A mower's battery pack has ten 18650 cells in two rows. This part connects four cell ends: two cells in parallel, in series with the next two. A 12 A fuse limits the current through it.

From the middle of the four cells, their axes lie at (±9.8, ±9.8) mm, and their ends are level. Some are plus ends, with a 6.6 mm button; the can's edge around it is minus, lies 1.2 mm lower and is covered by a 0.3 mm insulating ring. The plastic holder has small stops at x = ±14.6 beside each cell, 6 mm wide. The next connection of the same kind may follow 39.2 mm further along y, at another voltage, and must stay well clear.

A thin balancing wire comes up through a 4 mm hole in the holder at (17.4, 0) and is soldered on. The cell ends are spot-welded, and may not be overheated. The pack is welded shut for life. We need 120,000 a year.

Spot welding wants a thin metal with some resistance of its own. Steel DC01, 0.3 mm thick, welds readily and costs less than pure nickel; 5 µm of nickel plating keeps it from rusting and takes solder. At 120,000 a year it is pierced and blanked in a press.

The body is 28 x 32.2 mm. It covers all four weld places, passes between the holder's stops with 0.6 mm on each side, and leaves 7 mm to the next strip.

Current crosses from one pair to the other through at least 24 x 0.3 mm, since a 4 mm hole lies in the middle. Over 19.6 mm that is 0.35 mΩ: 4 mV and 0.05 W at 12 A, so it stays cool.

A tab 5 mm wide reaches out to x = 19.4, over the balancing wire. Soldering there keeps the iron off the cells. The tab passes between two stops. It covers the whole of the wire's 4 mm hole, so under a plain tab the wire would end where neither iron nor solder can reach. A 1.5 mm hole in the tab at (17.4, 0) therefore lets the wire's bared end through, to be soldered on top. It leaves 1.25 mm of steel to the tab's tip.

CAD program (build123d, mm):

```python
"""Bridge strip."""

import math
from build123d import *

CELL_PITCH = 19.6
STRIP, STRIP_W, STRIP_HOLE, STRIP_TAB = 0.3, 28, 4, 7.6  # a tab's middle lies that far from the cells' axes, over a wire way
WIRE_HOLE = 1.5  # lets the balancing wire's bared end through the tab
Z = Vector(0, 0, 1)


def tan(degrees):
    return math.tan(math.radians(degrees))


def whole(half):
    """A symmetric plan from its left half, listed from front to rear."""
    return [*half, *((p[0], -p[1], *p[2:]) for p in reversed(half) if p[1])]


def inset_corners(corners, inset):
    points = [Vector(*c[:2]) for c in corners]
    hand = math.copysign(1, sum(a.cross(b).Z for a, b in zip(points, points[1:] + points[:1])))
    for k, corner in enumerate(corners):
        before, after = (points[k] - points[k - 1]).normalized(), (points[(k + 1) % len(points)] - points[k]).normalized()
        radius = corner[2] if len(corner) > 2 else 0
        radius = radius and max(radius - inset * hand * math.copysign(1, before.cross(after).Z), 0.4)
        yield points[k] + Z.cross(before + after) * (hand * inset / (1 + before.dot(after))), radius, before, after


def outline_edges(corners, z, inset):
    edges, ends = [], []
    for point, radius, before, after in inset_corners(corners, inset):
        point, leg = point + Z * z, radius * tan(before.get_angle(after) / 2)
        ends.append((point - before * leg, point + after * leg, before))
    for k, (start, end, way) in enumerate(ends):
        edges.append(Edge.make_line(ends[k - 1][1], start))
        if (end - start).length > 1e-6:
            edges.append(Edge.make_tangent_arc(start, way, end))
    return edges


def prism(corners, root, tip):
    """An outline raised straight from root to tip."""
    return Solid.extrude(Face(Wire(outline_edges(corners, root, 0))), Z * (tip - root))


def strip_plan(columns):
    """Its solder tab lies beside the cells: toward +X with two pairs of cells, toward +Y with one."""
    x, y = STRIP_W / 2, columns * CELL_PITCH / 2 - 3.5
    if columns == 2:
        tip = CELL_PITCH / 2 + STRIP_TAB + 2
        return whole([(tip, 2.5, 1), (x, 2.5, 0.5), (x, y, 3), (-x, y, 3)])
    return [(x, y, 3), (3, y, 0.5), (3, STRIP_TAB + 2, 1), (-3, STRIP_TAB + 2, 1), (-3, y, 0.5), (-x, y, 3), (-x, -y, 3), (x, -y, 3)]


columns = 2

with BuildPart() as strip:
    add(prism(strip_plan(columns), 0, STRIP))
    Hole(STRIP_HOLE / 2)
    with Locations((CELL_PITCH / 2 + STRIP_TAB, 0)):
        Hole(WIRE_HOLE / 2)

result = strip.part
```
